A robot's forearm turns on a drive that is held between two half rings at the end of the elbow link; design the removable half. Heights count from the turning seam, x points from the joint's axis toward the fixed half, and the halves part at x = 0. The drive has a 76 mm rim with a wedge groove centred at height 9: 71 mm across at its root, 6 mm wide there, with 15° flanks. Two steel blocks stand in the rim at y ±38.2, 12 mm high and 6 mm thick, and reach 6 mm into this half; each has an M3 thread along x, into which the fixed half is screwed from the other side. The link's skin is 110 mm across, and its cover begins at height 26. The joint's torque reaches 26 N·m, and the weight beyond it bends it with up to 35 N·m. Nothing may touch the turning link below the seam. Volume is 2,000 a year.

At the blocks, 26 N·m is 26 / (2 × 0.0382) = 340 N each, and the bending load goes into the groove. So the part is a short half tube with one strong rib inside. It is die-cast in A380, with a 4.3 mm wall and 25.4 mm of height, which leaves 0.4 mm to the seam and 0.2 mm to the cover.

The drive is much smaller than the skin, so the rib reaches about 15 mm inward. It is cast with draft, and its flanks are then milled to 15°, with 0.02 mm of grip on each side so that it wedges in the groove. The blocks' pockets are cut in the same setting.

The parting face stands 0.15 mm back from x = 0; otherwise the halves could meet before the drive is tight. Two M3 screws pull on the blocks, with their heads in cast wells over 7 mm of metal.

CAD program (CadQuery, mm):

```python
"""Lower elbow clamp. The turning seam lies at z = -124, and z points up from it toward the cover."""

import math
import cadquery as cq

ELBOW_OFFSET = 82.5
ARM_R, WRIST_R = 55, 44
WALL = 4.3
SEAM, SEAM_BEVEL = 0.4, 12  # half the gap between two links, and the slope of their rims
ELBOW_LEG = 124
ELBOW_LEAN = 45
ELBOW_KNEE = -ELBOW_OFFSET / math.sin(math.radians(ELBOW_LEAN))
ELBOW_START = ELBOW_KNEE + ELBOW_OFFSET - ELBOW_LEG
ELBOW_ROWS = (
    (-55, ELBOW_START, 55, ELBOW_START, 55, 0.5, 2, 2, 0),
    (-55, -148, 55, -148, 55, 0.5, 2, 2, 0),
    (-55, -137, 55, -137, 55, 0.5, 2, 2, 0, 0, 20),
    (-56, -114, 56, -114, 55, 0.5, 2, 2, 14, 0, 34),
    (-35, -88, 60, -89, 46, 0.5, 2, 2, 33, 0, 14),
    (-6, -74, 65, -75, 36, 0.5, 2, 2, 42, 0, 3),
    (6, -65, 65, -65, 32, 0.5, 2.2, 2.2, 45),
    (5, -54, 65, -54, 34, 0.5, 2.4, 2.4, 45),
    (3, -42, 66, -42, 39, 0.5, 2.6, 2.6, 45),
    (3, -22, 66, -22, 44, 0.5, 2.6, 2.6, 45),
)
SECTION_POINTS = 32
SINK_D, DRAFT = 6.2, 1.5
CLAMP_TOP = -98  # the half ring that closes an elbow link on its roll drive
SCREW_CLEAR = 3.4
GROOVE_HALF, GROOVE_FLANK, RIB_GRIP, RIB_UNDER, RIB_DRAFT, RIB_STOCK, NOTCH_UNDER = 3, 15, 0.02, 0.5, 5, 0.3, 0.3  # the rib wedges in the groove before the halves can meet
BLOCK_WIDE, BLOCK_LONG, BLOCK_THICK, BLOCK_CORNER, BLOCK_PLAY, BLOCK_SEAT = 12, 12, 6, 1.7, 0.1, 13
DRIVE_RIM, DRIVE_ROOT, DRIVE_SEAM, DRIVE_FLANK, DRIVE_RUNOUT = 38, 35.5, 9, 37.6, 6.35 / 2  # the small drive, axes 5 to 7
GROOVE_Z = DRIVE_SEAM - ELBOW_LEG
BLOCK_Y = DRIVE_ROOT - NOTCH_UNDER + BLOCK_THICK / 2
CLAMP_GAP = 0.15  # lets the clamp squeeze the drive


def taper(length, degrees=DRAFT):
    return abs(length) * math.tan(math.radians(degrees))


def polar(radius, degrees):
    return radius * math.cos(math.radians(degrees)), radius * math.sin(math.radians(degrees))


def circle_of(radius, count, start=0):
    """Evenly spaced points on a circle."""
    return [polar(radius, start + 360 * k / count) for k in range(count)]


def spun(points, z=0):
    """The solid of a profile about the z axis, from a height."""
    return cq.Workplane("XZ", origin=(0, 0, z)).polyline(points).close().revolve(360, (0, 0, 0), (0, 1, 0))


def folded_parting(across, along, lean=ELBOW_LEAN):
    """A point of the elbow's folded parting face, which holds both of its skew axes, and the way square to it."""
    slope, past = math.radians(ELBOW_LEAN), max(along, ELBOW_KNEE)
    point = cq.Vector(ELBOW_OFFSET + past * math.sin(slope), across, past * math.cos(slope) + along - past)
    return point, cq.Vector(math.cos(math.radians(lean)), 0, -math.sin(math.radians(lean)))


def eased(rows):
    """Twice as many rows, nearer to the spline that has the given ones as its polygon."""
    out = [rows[0]]
    for before, row, after in zip(rows, rows[1:], [*rows[2:], None]):
        out.append([(p + q) / 2 for p, q in zip(before, row)])
        out.append([(p + q * 6 + r) / 8 for p, q, r in zip(before, row, after)] if after else row)
    return out


def section_points(first, second, crest, wide, full_first, full_second, narrowing, shear):
    points = []
    for c, s in circle_of(1, SECTION_POINTS):
        end, full = (first, full_first) if c > 0 else (second, full_second)
        boxy = 1 - (2 ** (2 / full) - 1) ** 2
        reach = math.sqrt(2 / (1 + math.sqrt(1 - 4 * boxy * (c * s) ** 2)))
        along = (end - crest) * (abs(c) * reach * (1 - boxy * abs(s) / 16))
        outward = wide * (s * reach * (1 + narrowing * min(c, 0) * reach))
        points.append(crest + along + outward + shear * (s * max(c, 0) ** 3))
    return points


def skin(rows, wall=0):
    """The smooth body through the rows; with a wall, the room inside it, which runs out past both ends."""
    laid, wires, half = [], [], SECTION_POINTS // 2
    for a0, a1, b0, b1, wide, share, full_a, full_b, lean, narrowing, shear in ((*row, 0, 0, 0)[:11] for row in rows):
        (first, square), (second, _) = folded_parting(a0, a1, lean), folded_parting(b0, b1)
        sheared = cq.Vector(0, 1, 0).cross(square) * taper(wide, shear)
        laid.append([first, second, first + (second - first) * share, square * wide, full_a, full_b, narrowing, sheared])
    grid = [section_points(*row) for row in eased(eased(eased(laid)))[::4]]
    start = half // 2
    for i, section in enumerate(grid):
        before, after = grid[max(i - 1, 0)], grid[min(i + 1, len(grid) - 1)]
        square = (section[half // 2] - section[0]).cross(section[half] - section[0]).normalized()
        hand = math.copysign(1, square.dot(sum(after, cq.Vector()) - sum(before, cq.Vector())))
        end, points = (i == len(grid) - 1) - (i == 0), []
        for k, point in enumerate(section):
            onward = square * hand if end else after[k] - before[k]
            outward = (section[(k + 1) % len(section)] - section[k - 1]).cross(onward).normalized() * hand
            points.append(point - outward * wall + square * (hand * end * wall / 4))
        points = points[start:] + points[:start]
        ways = [((points[k + 1] - points[k - 1]) * 8 - points[k + 2] + points[k - 2]) / 12 for k in (0, half)]
        arcs = ((points[: half + 1], ways), (points[half:] + points[:1], [way + way.cross(square) * 1e-4 for way in ways[::-1]]))  # a trace of a corner keeps the sections in step
        wires.append(cq.Wire.assembleEdges([
            cq.Edge.makeSpline(arc, tangents=ends, parameters=list(range(half + 1)), scale=False) for arc, ends in arcs
        ]))
    return cq.Workplane(obj=cq.Solid.makeLoft(wires))


def rib_half(radius):
    """Half the width of a finished rib."""
    return GROOVE_HALF + RIB_GRIP + (radius - DRIVE_ROOT) * taper(1, GROOVE_FLANK)


def seat_rib(reach):
    """The rib that closes into a drive's groove, as it is cast, out to the link's wall."""
    tip, half = DRIVE_ROOT + RIB_UNDER, rib_half(DRIVE_FLANK) + RIB_STOCK
    low, high = half - taper(DRIVE_FLANK - tip, RIB_DRAFT), half + taper(reach - DRIVE_FLANK, RIB_DRAFT)
    return spun([(tip, low), (reach, high), (reach, -high), (tip, -low)], GROOVE_Z)


def rib_flanks():
    """What is milled away beside a rib: the wedge's flanks, each with a round run-out toward the wall."""
    out, up = polar(DRIVE_RUNOUT, 90 + GROOVE_FLANK)
    inner, middle, high = DRIVE_ROOT - 4, DRIVE_FLANK + out, rib_half(DRIVE_FLANK) + up
    return (
        cq.Workplane("XZ", origin=(0, 0, GROOVE_Z))
        .moveTo(middle, high + DRIVE_RUNOUT)
        .lineTo(inner, high + DRIVE_RUNOUT)
        .lineTo(inner, rib_half(inner))
        .lineTo(DRIVE_FLANK, rib_half(DRIVE_FLANK))
        .threePointArc((middle + DRIVE_RUNOUT, high), (middle, high + DRIVE_RUNOUT))
        .close()
        .revolve(360, (0, 0, 0), (0, 1, 0))
        .mirror("XY", (0, 0, GROOVE_Z), union=True)
    )


def lug_outline(grown):
    return cq.Sketch().rect(13.5 + 2 * grown, 7.8 + 2 * grown).vertices().fillet(2 + grown)


def block_lugs():
    """Metal round the insert blocks' screws, where the link's wall stands too far off."""
    return (
        cq.Workplane("YZ", origin=(0, DRIVE_ROOT + 0.7, GROOVE_Z))
        .placeSketch(lug_outline(0), lug_outline(taper(WRIST_R)).moved(cq.Location(cq.Vector(0, 0, -WRIST_R))))
        .loft(ruled=True)
        .cut(cq.Workplane("XY", origin=(0, 0, GROOVE_Z)).circle(DRIVE_RIM + 1.1).extrude(20, both=True))
        .mirror("XZ", union=True)
    )


def rim_bevel(z, way, radius=ARM_R):
    """What is taken off a rim at a height; the link lies up (way 1) or down (-1) from it."""
    inner = SEAM + taper(7, SEAM_BEVEL)
    profile = [(0, -3), (radius + 1, -3), (radius + 1, SEAM - taper(1, SEAM_BEVEL)), (radius - 7, inner), (0, inner + taper(radius - 7, 5))]
    return spun([(r, way * h) for r, h in profile], z)


# the shell, on the clamp's side of the parting face
space = cq.Workplane("XY").box(200, 400, CLAMP_TOP + 201, centered=(False, True, False)).translate((-200 - CLAMP_GAP, 0, -200))
room = skin(ELBOW_ROWS, WALL).cut(seat_rib(ARM_R - 1)).cut(block_lugs())
clamp = (
    skin(ELBOW_ROWS)
    .intersect(space)
    .cut(room)
    .cut(rim_bevel(-ELBOW_LEG, 1))
    .cut(rim_bevel(CLAMP_TOP + SEAM - 0.2, -1))
)

# the blocks' pockets
pockets = (
    cq.Workplane("YZ", origin=(0, BLOCK_Y - 1, GROOVE_Z))
    .rect(BLOCK_THICK + 2 * BLOCK_PLAY + 2, BLOCK_LONG + 2 * BLOCK_PLAY)
    .extrude(BLOCK_WIDE / 2, both=True)
    .edges("|X")
    .fillet(BLOCK_CORNER + BLOCK_PLAY)
    .mirror("XZ", union=True)
)

# the screws that draw the clamp onto its blocks, with their sunk, drafted head seats
screws = (
    cq.Workplane("XY", origin=(0, BLOCK_Y, GROOVE_Z))
    .polyline([
        (0, 0),
        (0, SCREW_CLEAR / 2),
        (-BLOCK_SEAT, SCREW_CLEAR / 2),
        (-BLOCK_SEAT, SINK_D / 2),
        (-BLOCK_SEAT - 49, SINK_D / 2 + taper(49)),
        (-BLOCK_SEAT - 49, 0),
    ])
    .close()
    .revolve(360, (0, 0, 0), (1, 0, 0))
    .mirror("XZ", union=True)
)

result = clamp.cut(pockets).cut(rib_flanks()).cut(screws)
```
